Both ends of a window robot spray water, and each has its own tank behind the end panel, holding at least 25 ml; that is 100,000 tanks a year. In mm, x across, y up from the glass, z outward from the robot's middle: the room spans x ±50 (below y = 28 only ±35, from z = 73 on ±43), y 12 to 50 and z 65.5 to 96; the panel's screw posts at (±43, 34) end at z = 88. Chassis bosses for 2.9 screws stand at x = ±39.5, z = 78, 20 high. At (0, 30.1) sits a soft holder for the atomiser disc, 18.3 across and 8.4 long, starting at z = 86, with a lead above, a lug below and a keyed guard in front; an 8 mm wick feeds it from a 62 x 12 x 2 felt strip lying on the tank's back wall. The filler's 8 mm plug enters at (-19.5, 30.1), its mouth at z = 98.5 in an 11.2 hole. The glass stands upright, so any side may be down.

A closed tank can't be injection moulded in one piece, so this is an ABS box, open at the back for a welded lid. It measures 69 x 32.5 x 20 mm, with side walls that the draft thins from 2 mm at the front to 1.5 mm at the open rim. Inside, 65 x 29 x 18 mm gives about 34 ml, of which some 30 remain beside wick, felt and ribs.

The nozzle's seat is a cup in the front wall, 18.1 mm wide, so the soft 18.3 mm holder seals by its own squeeze. Three notches in its rim fit the lead, the lug and the guard's key, and the disc can only go in leaning the right way. The wick passes a 7.8 mm hole that grips it.

Two ribs guide the wick and press the felt by 0.4 mm against the back wall, whichever way the robot stands. The filler's neck reaches z = 98.5, through the panel's hole. Ears take the panel's screws. The feet have slots along z, open at the back, which take up the tolerance between panel and chassis both ways. With their closed ends centred on the chassis screws, at z = 79.6, they would do so only outward, as the tank could move just 0.15 mm inward. So the slots run 1 mm further toward the front, to z = 80.6, and the screws leave the tank 1.15 mm inward.

The part in build123d (millimetres):

```python
"""Tank."""

import math
from build123d import *

WALL = 2
DRAFT = 0.75
CUT = Mode.SUBTRACT
CLEAR = 3.2
BOSS = 6.6
MOUTH_ROWS = [(108, 41, 31.8, 16, 40.6), (98.3, 29, 27, 20, 40.3)]  # the end panel's recess round the nozzle: z, half width below and above, y from, to
NOZZLE_Y, FILLER_X = 30.1, -19.5
TANK = (-34.5, 34.5, 13, 45.5)
TANK_BACK = 68
TANK_FRONT = 88
SEAT_D, SEAT_FLOOR, SEAT_Z, NOTCH_W, FILLER_D, WICK_D, EAR_T = 18, 86, 94.8, 1.8, 8, 8, 3.5
FELT_W = 12
FELT_T = 2
FELT_SQUEEZE = 0.4
HOLDER_H = 8.4
HOLDER_SQUEEZE = 0.5
ATOMISER_Z, BEAD_Z = SEAT_FLOOR + HOLDER_H / 2, SEAT_FLOOR + HOLDER_H - HOLDER_SQUEEZE
LEAD_WAY, LUG_FOOT = 2.6, 1.2  # floor of the lead's notch and foot of the holder's lug, from the disc's middle
PANEL_POSTS = [(x, 34) for x in (-43, 43)]
TANK_FOOT, TANK_FOOT_Z = (78, 39.5), 20


def rounded(x0, x1, y0, y1, r=0, grow=0):
    with BuildSketch() as plan:
        with Locations(((x0 + x1) / 2, (y0 + y1) / 2)):
            if r:
                RectangleRounded(x1 - x0 + 2 * grow, y1 - y0 + 2 * grow, r)
            else:
                Rectangle(x1 - x0 + 2 * grow, y1 - y0 + 2 * grow)
    return plan.sketch


def centred(x, length, width, r=0):
    return rounded(x - length / 2, x + length / 2, -width / 2, width / 2, r)


def raised(plan, z):
    return plan.moved(Location((0, 0, z)))


def pad(plan, z0, z1, draft=DRAFT, mode=Mode.ADD):
    return extrude(raised(plan, z0), amount=abs(z1 - z0), dir=(0, 0, 1 if z1 > z0 else -1), taper=draft, mode=mode)


def pocket(plan, z0, z1, draft=DRAFT):
    pad(plan, z0, z1, draft, CUT)


def post(spots, z0, z1, d, draft=DRAFT, mode=Mode.ADD):
    height = abs(z1 - z0)
    radii = (d / 2, d / 2 - height * math.tan(math.radians(draft)))
    with Locations(*[(x, y, (z0 + z1) / 2) for x, y in spots]):
        if draft:
            Cone(*(radii if z1 > z0 else radii[::-1]), height, mode=mode)
        else:
            Cylinder(d / 2, height, mode=mode)


def bore(spots, z0, z1, d, draft=0):
    post(spots, z0, z1, d, draft, CUT)


def seat_notch(reach, play=0, start=5):
    return rounded(-NOTCH_W / 2 - play, NOTCH_W / 2 + play, start, reach)


nozzle, filler, inside = [(0, NOZZLE_Y)], [(FILLER_X, NOZZLE_Y)], TANK_FRONT - WALL
with BuildPart() as tank:
    pad(rounded(*TANK, 4), TANK_FRONT, TANK_BACK)
    for side, (x, y) in zip((-1, 1), PANEL_POSTS):
        pad(rounded(*sorted((side * 33, x + side * 4)), y - 5, y + 5, 1.5), TANK_FRONT, TANK_FRONT - EAR_T)
        pad(rounded(*sorted((side * 33, side * (TANK_FOOT[1] + BOSS / 2))), TANK_FOOT_Z - 0.09, TANK_FOOT_Z + WALL + 0.09), TANK_FRONT, TANK_FOOT[0] - 4)
        with BuildSketch(Plane.XZ.offset(-TANK_FOOT_Z + 1)):  # screw slot in the foot, 1 longer than the screw needs, so that the tank can move inward too
            with Locations((side * TANK_FOOT[1], TANK_FOOT[0] - 2)):
                SlotCenterToCenter(6, CLEAR, rotation=90)
        extrude(amount=-WALL - 2, mode=CUT)
    bore(PANEL_POSTS, TANK_FRONT - EAR_T, TANK_FRONT, CLEAR)
    pocket(rounded(*TANK, 2.2, -1.8), TANK_BACK, inside)
    for side in (-1, 1):  # ribs that guide the wick and hold the felt on the lid
        pad(centred(side * (WICK_D / 2 + 0.9), 1.4, FELT_W).moved(Location(nozzle[0])), inside, TANK_BACK + FELT_T - FELT_SQUEEZE)
    post(nozzle, TANK_FRONT, SEAT_Z, SEAT_D + 3.4)
    post(nozzle, inside, SEAT_FLOOR - WALL, SEAT_D + 3.4)
    bore(nozzle, SEAT_Z, SEAT_FLOOR, SEAT_D + 0.1, DRAFT)
    for turn, floor in ((0, ATOMISER_Z + LEAD_WAY), (180, ATOMISER_Z + LUG_FOOT - 0.3), (270, BEAD_Z - 0.3)):  # for the disc's lead, the holder's lug and the guard's key
        pocket(seat_notch(SEAT_D, 0.1).moved(Location((0, NOZZLE_Y, 0), (0, 0, turn))), SEAT_Z, floor)
    bore(nozzle, SEAT_FLOOR - WALL, SEAT_FLOOR, WICK_D - 0.2)
    post(filler, TANK_FRONT, MOUTH_ROWS[1][0] + 0.2, FILLER_D + 2.8)
    bore(filler, MOUTH_ROWS[1][0] + 0.2, inside, FILLER_D, DRAFT)

result = tank.part
```
